A seal is wanted between the flat underside of a plastic pesticide tank and the sump screwed to it.

Origin at the middle of the joint. The sump's flange is 234 x 72 mm with 6 mm corners, and its trough opens 196 x 42. Eight M4 screws hold it, at x ±14 and ±108, y ±29. Each goes into a rivet nut whose flange, 9 mm across, stands 1 mm below the tank. Small stops on the sump meet these flanges, so the faces always end up 1.6 mm apart.

The tank's skin is moulded without a core and isn't truly flat. At most 0.5 m of liquid stands above. The joint is opened for cleaning, so the seal must come away whole.

The gap is fixed at 1.6 mm by metal and stops, and one of the faces is wavy. Solid rubber would need too much force to follow it and would bend the flange between the screws. I take closed-cell EPDM foam, 2.5 mm thick: it is squeezed by 36%, fills the waves and lets no liquid through. Half a metre of head is only about 5 kPa.

It is die-cut from sheet as one flat frame with the flange's outline, 234 x 72 mm. The opening matches the trough, 196 x 42, so no lip hangs into the flow and no ledge holds old pesticide.

The eight holes are 9 mm, not screw size, because they have to go round the nuts' flanges. That leaves 3.5 mm of foam between hole and liquid on the long sides and 2.5 mm outside, the narrowest places of the frame.

The model, in OpenSCAD:

```openscad
/* Sump gasket. */

$fn = 96;

BOTH = [1, -1];
CLOSED_NUT_FLANGE = 9;
FOAM_T = 2.5;
SUMP_SCREWS = [for (s = BOTH, x = [14, 108], t = BOTH) [x * s, 29 * t]];

module rect(a0, a1, b0, b1, r) {
    offset(r)
        offset(delta = -r)
            translate([a0, b0])
                square([a1 - a0, b1 - b0]);
}

module sump_outline() {
    rect(-117, 117, -36, 36, 6);
}

module sump_mouth() {
    rect(-98, 98, -21, 21, 3);
}

module sump_gasket() {
    linear_extrude(FOAM_T)
        difference() {
            sump_outline();
            for (at = SUMP_SCREWS)
                translate(at)
                    circle(d = CLOSED_NUT_FLANGE);
            sump_mouth();
        }
}

sump_gasket();
```
